Along each flank of a short ball-screw slide, a cover has to close the gap between bed and carriage over 248 mm, between two end blocks 90 wide. Heights are from the bed's underside, widths from its centreline. The bed's wall is 21 high with its outer face at 42.7; its top has a groove from 37.5 to 40.3, 3 deep, and outside it a step at 12.5 reaches out to 45. The carriage's body passes at 34, and its wings, out to 48, pass 43 up. Each end block offers a hole for an M4 screw at 39, 37 up. Two more M4 screws, 14.5 up, hold each block to the bed, which is 248 long too. The ball screw runs 41.5 up, and at its motor's peak torque it pushes or pulls the block at the drive end with 1280 N, so the covers help to hold that block upright. Beyond that a cover bears only a hand's touch, in a dry hall. Left and right together make 100 pieces a year, for five years.

One section over the whole length suits an extrusion, in aluminium 6063-T6, sawn a little over length, milled at both ends to 248 in one clamping with the bed, and tapped there. A cover longer or shorter than the bed would tilt the end blocks, and the screw's bearings with them. Since the two ends are alike, the same piece turned round serves the other flank.

A hook 2 thick drops into the bed's groove with 0.4 at each side, and a ledge above it lies close over the wall. The hook locates the lower part, so one M4 screw at each end is enough. Taken about the block's lower screws, the thrust puts 1280 × 27 / 22.5 = 1540 N on the two covers, or 770 N on each screw; the proof load of an M4 screw of class 8.8 is 5.1 kN. For those screws the top edge is a solid rib, 10 wide and 9 high, with threads 12 deep; the skin below it is 2 thick.

The rib's inner face at 35 and its top at 42 each leave the carriage 1 mm. Its outer top corner is bevelled by 5. The skin is flush with the end blocks at 45 and stops at 16, which leaves an even groove 3.5 high above the bed's step.

CAD program (build123d, mm):

```python
"""Y side cover."""

from dataclasses import dataclass
from types import SimpleNamespace as Sizes
from build123d import *

PITCH = {3: 0.5, 4: 0.7, 5: 0.8, 6: 1, 8: 1.25}
PIN_SLOT = Sizes(l=1, play=0.04)  # the second dowel of a pair goes into a slot, this much longer and wider than itself
FRONT = (0, -1, 0)
BACK = (0, 1, 0)
SQUARE = (0, 90, 180, 270)
CUT = Mode.SUBTRACT
X = Sizes(
    length=794, stroke=600, lead=30, axis=55, at=342,  # at: where the carriage stands
    half=58, foot=50, sill=5, groove=19.5,  # base, from outside
    floor=12, ledge=20, wall_in=43, wall_top=35, end_dowel=(38, 12),
    side_top=57.5, side_shoulder=51, side_flat=50, side_in=47.5,  # side cover
    top=82, top_half=25, eave=(35, 61),  # top cover
    cover_screw=4, cover_screw_at=(15.5, 7),
    block_half=60, block_notch=(33.5, 58), crown=(23, 80), end_screw=5, end_upper=(52.5, 47.5), end_lower=(51, 16.5),  # end blocks
    carriage=120, wing_half=51, wing_low=59, wing_top=88, body_half=46,
    boss=12, boss_half=24, boss_low=30, shoulder_bore=23,  # bearing housings
    rail_l=790, rail_holes=20, runner="MGW15H", runner_l=73.8, runner_body=57, runner_holes=35, runner_pitch=74,
    small_screw=4, nut_screw_l=12, retainer_screw_l=12,
    screw_d=16, journal=12, seat_d=10, seat=(-36, -18), locknut=(19, 8), locknut_at=-9.5,
    thrust=(12, 28, 8), floating=(10, 26, 8), floating_in=2, clip=(8, 16, 1), spacer_d=17,
    retainer_d=47, retainer_t=4, retainer_bore=24, retainer_circle=36, retainer_angles=SQUARE,
    nut_d=32, nut_l=45, flange_d=52, flange_t=9, flange_flats=34, nut_circle=42, recess=(54, 37, 12),
    passage=20, lube=(31.5, 8), buffer_d=16, buffer_at=(36, 47),
)
Y = Sizes(
    length=248, stroke=100, lead=8, axis=41.5, at=156,
    half=45, foot=42, sill=4, groove=12.5,
    floor=7.5, ledge=19, wall_in=35, wall_top=21, end_dowel=(39.5, 8.5),
    side_top=42, side_shoulder=37, side_flat=40, side_in=35,
    top=61, top_half=25, eave=(32, 50),
    cover_screw=3, cover_screw_at=(12, 4),
    block_half=45, block_notch=(26, 44), crown=(20.5, 61), end_screw=4, end_upper=(39, 37), end_lower=(35, 14.5),
    carriage=90, wing_half=48, wing_low=43, wing_top=64, body_half=34,
    boss=8, boss_half=18, boss_low=25, shoulder_bore=18,
    rail_l=240, rail_holes=6, runner="MGW15C", runner_l=54.8, runner_body=38, runner_holes=20, runner_pitch=55,
    small_screw=3, nut_screw_l=10, retainer_screw_l=10,
    screw_d=12, journal=10, seat_d=8, seat=(-40, -19), locknut=(16, 8), locknut_at=-10.5,
    thrust=(10, 22, 6), floating=(8, 22, 7), floating_in=1, clip=(6, 12, 0.7), spacer_d=14,
    retainer_d=38, retainer_t=3, retainer_bore=19, retainer_circle=29, retainer_angles=(20, 160, 200, 340), retainer_flats=32,
    nut_d=24, nut_l=32, flange_d=42, flange_t=8, flange_flats=26, nut_circle=33, recess=(44, 29, 8),
    passage=14, lube=(23.5, 6), buffer_d=15, buffer_at=(26.5, 32),
)
COVER_WALL = 2
COVER_PLAY = 0.3
GROOVE_W = 3.5
HOOK_IN, HOOK_W, HOOK_DEPTH = 7.5, 2.8, 3  # the side cover hooks into the base wall
OVERTRAVEL = 5
FLANGE_SUNK = 1
RUNNER = Sizes(w=60, top=16, under=3.4, gap=0.8, rows=45, thread=4.2, screw_l=8, grip=4.3, lip=(34, 3))
RETAINER_SPIGOT, RETAINER_GAP = 1.3, 0.3  # the gap leaves the screws their pull on the outer rings
for s in (X, Y):
    s.runner_top = s.floor + RUNNER.top
    s.recess_depth = s.flange_t + FLANGE_SUNK
    s.under = s.top - COVER_WALL
    s.thrust_end = s.boss + RETAINER_GAP - RETAINER_SPIGOT
    s.thrust_start = s.thrust_end - 2 * s.thrust[2]
    s.floating_at = s.length - s.boss + s.floating_in
    s.buffer_l = (s.length - s.stroke - s.carriage) / 2 - OVERTRAVEL
    s.home = (s.length - s.stroke) / 2
    s.range = [s.home - s.at - OVERTRAVEL, s.home + s.stroke - s.at + OVERTRAVEL]  # from buffer to buffer
JOIN = Sizes(left=-158, right=56, half=60, t=12, corner=9, notch_half=31.5, notch_end=-72, r=8.5)
Y_START = -188  # drive end of the Y base from the middle of X


@dataclass
class Holes:
    """Like holes: their mouths, and the way that they look out of the piece."""
    at: list
    out: tuple
    d: float
    depth: float
    kind: str = "drilled"  # or tapped, reamed, seat, slot
    through: bool = False
    pilot: float = 0  # depth of the tap drill
    sink: tuple = (0, 0)  # counterbore: diameter, depth
    cone: float = 0  # countersink or lead-in, across its mouth
    along: tuple = None  # the way that a slot lies

    def places(self, proud=0):
        """Where a screw's head bears, or a pin stands."""
        return [Plane(Vector(p) + Vector(self.out) * (proud - self.sink[1]), z_dir=self.out).location for p in self.at]


def tapped(at, out, m, depth, through=False, pilot=None):
    return Holes(at, out, m, depth, "tapped", through, 0 if through else pilot or depth + 3 * PITCH[m])


def slot_mouth(h):
    with BuildSketch(Plane(h.at[0], x_dir=h.along, z_dir=h.out)) as slot:
        SlotCenterToCenter(PIN_SLOT.l, h.d)
    return slot.sketch


def bore(*groups):
    """Cuts groups of holes into the part that is being built."""
    below = dict(align=(Align.CENTER, Align.CENTER, Align.MAX), mode=Mode.SUBTRACT)
    for h in groups:
        if h.kind == "slot":
            extrude(slot_mouth(h), h.depth, dir=-Vector(h.out), mode=CUT)
            continue
        with Locations(*h.places(h.sink[1])):
            Cylinder(h.d / 2, h.depth, **below)
            if h.pilot:
                Cylinder((h.d - PITCH[h.d]) / 2, h.pilot, **below)
            if h.sink[0]:
                Cylinder(h.sink[0] / 2, h.sink[1], **below)
            if h.cone:
                Cone(h.d / 2, h.cone / 2, (h.cone - h.d) / 2, **below)


def every(groups):
    return vars(groups).values()


def outline(corners, plane=Plane.XY):
    """A sketch through corners (x, y) or (x, y, radius)."""
    if sum(a[0] * b[1] - b[0] * a[1] for a, b in zip(corners, corners[1:] + corners[:1])) < 0:
        corners = corners[::-1]
    with BuildSketch(plane) as sketch:
        Polygon(*[c[:2] for c in corners], align=None)
        for x, y, *radius in corners:
            if radius:
                fillet(sketch.vertices().sort_by_distance((x, y, 0))[0], radius[0])
    return sketch.sketch


def across(y):
    return Plane.XZ.offset(-y)


def along_y(points, y0, y1, mode=Mode.ADD):
    extrude(outline(points, across(y0)), y1 - y0, dir=BACK, mode=mode)


def spread(count, pitch, middle=0):
    return [middle + (k - (count - 1) / 2) * pitch for k in range(count)]


END_THREAD = 12  # in the ends of bases and side covers


def side_cover_section(s):
    inner, hook = s.half - COVER_WALL, s.half - HOOK_IN + (HOOK_W - COVER_WALL) / 2
    low, leg, port_low = s.groove + GROOVE_W, s.wall_top + COVER_PLAY, s.end_upper[1] - s.end_screw
    tip = s.wall_top - HOOK_DEPTH + 2 * COVER_PLAY
    return [(s.half, low), (s.half, s.side_shoulder), (s.side_flat, s.side_top), (s.side_in, s.side_top), (s.side_in, port_low),
            (inner, port_low), (inner, leg + COVER_WALL), (hook, leg + COVER_WALL), (hook, tip), (hook + COVER_WALL, tip),
            (hook + COVER_WALL, leg), (inner, leg), (inner, low)]


def side_cover_holes(s):
    x, z = s.end_upper
    return Sizes(front=tapped([(x, -s.length / 2, z)], FRONT, s.end_screw, END_THREAD), back=tapped([(x, s.length / 2, z)], BACK, s.end_screw, END_THREAD))


HALF_TURN = Rot(0, 0, 180)
X.frame = Location()
AT_JOIN = Pos(0, X.at, X.wing_top)
Y.frame = AT_JOIN * Location((Y_START, 0, JOIN.t), (0, 0, -90))
for s in (X, Y):
    s.table = s.frame * Pos(0, s.at, 0)
    s.middle = s.frame * Pos(0, s.length / 2, 0)
    s.far = s.frame * Pos(0, s.length, 0) * HALF_TURN
    s.shaft = s.frame * Location((0, 0, s.axis), (-90, 0, 0))
    s.nut = s.shaft * Pos(0, 0, s.at - s.carriage / 2 + s.recess_depth)
    s.retainer = s.shaft * Pos(0, 0, s.boss + RETAINER_GAP)
    s.lock = s.shaft * Pos(0, 0, s.locknut_at - s.locknut[1])
    s.rail = s.middle * Pos(0, 0, s.floor)
    s.runners = [s.table * Pos(0, y, s.floor) for y in spread(2, s.runner_pitch)]
    s.thrusts = [s.shaft * Pos(0, 0, s.thrust_start + k * s.thrust[2]) for k in range(2)]
s = Y

with BuildPart() as part:
    along_y(side_cover_section(s), -s.length / 2, s.length / 2)
    bore(*every(side_cover_holes(s)))

result = part.part
```
